An arm on the column lifts the furnace barrel. This shoe joins its ram, king pin and swing motor, and slides on the column's way. Origin: the pin's axis, at the shoe's top; y points to the column.

- Thrust bearing, 120 across, on top.
- Pin: 90 across, foot at z −36, M16 cross thread at z −18, facing 225°.
- Ram: pushes up with 92 kN. Its head, 70 × 10 on a 50 neck, reaches z −49.5 and must float 2 mm sideways.
- Way: T-head 200 × 18, front at y 106; web 144; column at y 150. Bronze liners of 5 mm go between.
- Motor, from below: axis at radius 137.5, −8°; flange at z −30, pilot 62 × 11, M8 on a 70 square. A 62 × 16 bearing sits on the pilot. Stall: 800 N m on the arm.

The arm loads the shoe with 21 kN m / 0.632 m = 33 kN, up to 69° off y. Greased; 300 a year.

Four jobs meet at one height, so I make the shoe from a single S355 block of 70 mm, flame-cut, ground and milled.

Pin and ram are in line. The pin stands in a 36 mm deep socket, held by one cross screw. Under it a T-slot takes the ram's head, with 13.5 mm of steel between. The slot is 4 mm wider than head and neck and open at the front, so the shoe slides over the head and the ram gets no side load.

Two jaws, 19 mm thick, reach behind the way. The side load acts 115 mm from the way, and the motor's stall adds to it: 31 × 115 / 174 + 800 / 174 = 25 kN at most on one jaw. That gives 25,000 × 18 / (70 × 19² / 6) = 107 MPa.

The motor's wing is 30 mm thick. Pilot and bearing fill 27 mm of it, and a 3 mm lip holds the bearing from above.

The part in CadQuery (millimetres):

```python
"""Lower shoe. Here z = 0 is its underside, 70 below the brief's origin."""

from math import cos, radians, sin
import cadquery as cq

CLEAR = {4: 4.5, 5: 5.5, 6: 6.6, 8: 9, 10: 11, 12: 13.5, 16: 17.5, 20: 22, 24: 26}
CAP_HEAD = {4: (7, 3), 5: (8.5, 4), 6: (10, 5), 8: (13, 6), 10: (16, 8), 12: (18, 10), 16: (24, 14), 20: (30, 17)}  # ISO 4762: head, key
SHAFT_D = 90
SHAFT_OFF = 150
ROD_HEAD, ROD_NECK, ROD_FLOAT, ROD_LASH = (70, 10), (50, 15), 2, 0.5  # diameter and length; a piston rod's play in its shoe, sideways and along
ROD_LIP = 10  # of the T-slot that takes the rod's head
ROD_SLOT = ROD_LIP + ROD_LASH + ROD_HEAD[1]
WING_UNDER = -90
TORQUE_TOP = -60
SWING_MODULE, SWING_TEETH, PINION_TEETH = 5, 38, 17
SWING_CENTRES, SWING_MOTOR_ANGLES = SWING_MODULE * (SWING_TEETH + PINION_TEETH) / 2, (-35, -8)  # on the chamber's lift, on the barrel's
PINION_BEARING, PINION_LIP, MOTOR_PILOT_H = (62, 16), 54, 11  # NUP 206: outside, width
SWING_MOTOR_BOLTS = [(x, y) for x in (-35, 35) for y in (-35, 35)]
LIFT_WAY_W, LIFT_WAY_WEB, LIFT_WAY_Y = 200, 144, (106, 124)  # a T on the column, behind each shaft
SHOE_W, SHOE_H, SHOE_R, SHOE_FLOOR, SHOE_CORNER = 270, 70, 70, 34, 10
SHOE_LINER_T = 5
SHOE_GAP = 2
SHOE_Z = TORQUE_TOP - SHOE_H
FOOT_SCREW_Z, FOOT_SCREW_WAY, FOOT_SCREW_R = 18, cq.Vector(cos(radians(45)), sin(radians(45)), 0), SHOE_R - 2  # above a shaft's foot; under its head
SHOE_TOOLING = [(-100, 75), (100, 75), (-58, 35), (58, 35)]  # by these holes a shoe is screwed down for milling


def shoe():
    """Its two jaws reach behind the way's head."""
    back = SHAFT_OFF - SHOE_GAP
    body = (
        cq.Workplane("XY")
        .moveTo(SHOE_R, 0)
        .lineTo(SHOE_R, 20)
        .lineTo(SHOE_W / 2, 70)
        .lineTo(SHOE_W / 2, back)
        .lineTo(-SHOE_W / 2, back)
        .lineTo(-SHOE_W / 2, 70)
        .lineTo(-SHOE_R, 20)
        .lineTo(-SHOE_R, 0)
        .threePointArc((0, -SHOE_R), (SHOE_R, 0))
        .close()
        .extrude(SHOE_H)
        .edges("|Z")
        .filter(lambda e: 10 < e.Center().y < 100)
        .fillet(20)
    )
    liner_seat = (
        cq.Workplane("XY", origin=(0, sum(LIFT_WAY_Y) / 2, 0))
        .rect(LIFT_WAY_W + 2 * SHOE_LINER_T, LIFT_WAY_Y[1] - LIFT_WAY_Y[0] + 2 * SHOE_LINER_T)
        .extrude(SHOE_H)
        .edges("|Z")
        .fillet(SHOE_CORNER)
    )
    web = cq.Workplane("XY", origin=(0, (LIFT_WAY_Y[1] + SHAFT_OFF) / 2, 0)).box(
        LIFT_WAY_WEB + 2 * SHOE_GAP, SHAFT_OFF - LIFT_WAY_Y[1], SHOE_H, centered=(True, True, False)
    )
    return body.cut(liner_seat).cut(web)


def motor_wing(angle, under):
    length = SWING_CENTRES + 50
    return (
        cq.Workplane("XY", origin=(length / 2, 0, under))
        .rect(length, 100)
        .extrude(SHOE_H - under)
        .edges("|Z")
        .fillet(12)
        .rotate((0, 0, 0), (0, 0, 1), angle)
    )


def motor_seat(angle, under):
    lip = cq.Workplane("XY", origin=(SWING_CENTRES, 0, 0)).circle(PINION_LIP / 2).extrude(SHOE_H)
    bearing = (
        cq.Workplane("XY", origin=(SWING_CENTRES, 0, under))
        .circle(PINION_BEARING[0] / 2)
        .extrude(MOTOR_PILOT_H + PINION_BEARING[1])
    )
    bolts = (
        cq.Workplane("XY", origin=(SWING_CENTRES, 0, 0))
        .pushPoints(SWING_MOTOR_BOLTS)
        .circle(CLEAR[8] / 2)
        .extrude(SHOE_H)
    )
    return lip.union(bearing).union(bolts).rotate((0, 0, 0), (0, 0, 1), angle)


under = WING_UNDER - SHOE_Z
head = cq.Vector(0, 0, SHOE_FLOOR + FOOT_SCREW_Z) - FOOT_SCREW_WAY * FOOT_SCREW_R

tooling = cq.Workplane("XY").pushPoints(SHOE_TOOLING).circle(CLEAR[10] / 2).extrude(SHOE_H)
shaft = cq.Workplane("XY", origin=(0, 0, SHOE_FLOOR)).circle(SHAFT_D / 2).extrude(SHOE_H)

screw_plane = cq.Plane(origin=head, xDir=(0, 0, 1), normal=FOOT_SCREW_WAY)
screw = cq.Workplane(screw_plane).circle(CLEAR[16] / 2).extrude(SHOE_R)
screw_head = cq.Workplane(screw_plane).circle(CAP_HEAD[16][0] / 2 + 1).extrude(-10)

rod_neck = cq.Workplane("XY").box(
    ROD_NECK[0] + 2 * ROD_FLOAT, 2 * SHAFT_OFF, ROD_LIP, centered=(True, True, False)
)
rod_head = cq.Workplane("XY", origin=(0, 0, ROD_LIP)).box(
    ROD_HEAD[0] + 2 * ROD_FLOAT, 2 * SHAFT_OFF, ROD_SLOT - ROD_LIP, centered=(True, True, False)
)

result = (
    shoe()
    .union(motor_wing(SWING_MOTOR_ANGLES[1], under))
    .cut(tooling)
    .cut(shaft)
    .cut(screw)
    .cut(screw_head)
    .cut(rod_neck)
    .cut(rod_head)
    .cut(motor_seat(SWING_MOTOR_ANGLES[1], under))
)
```
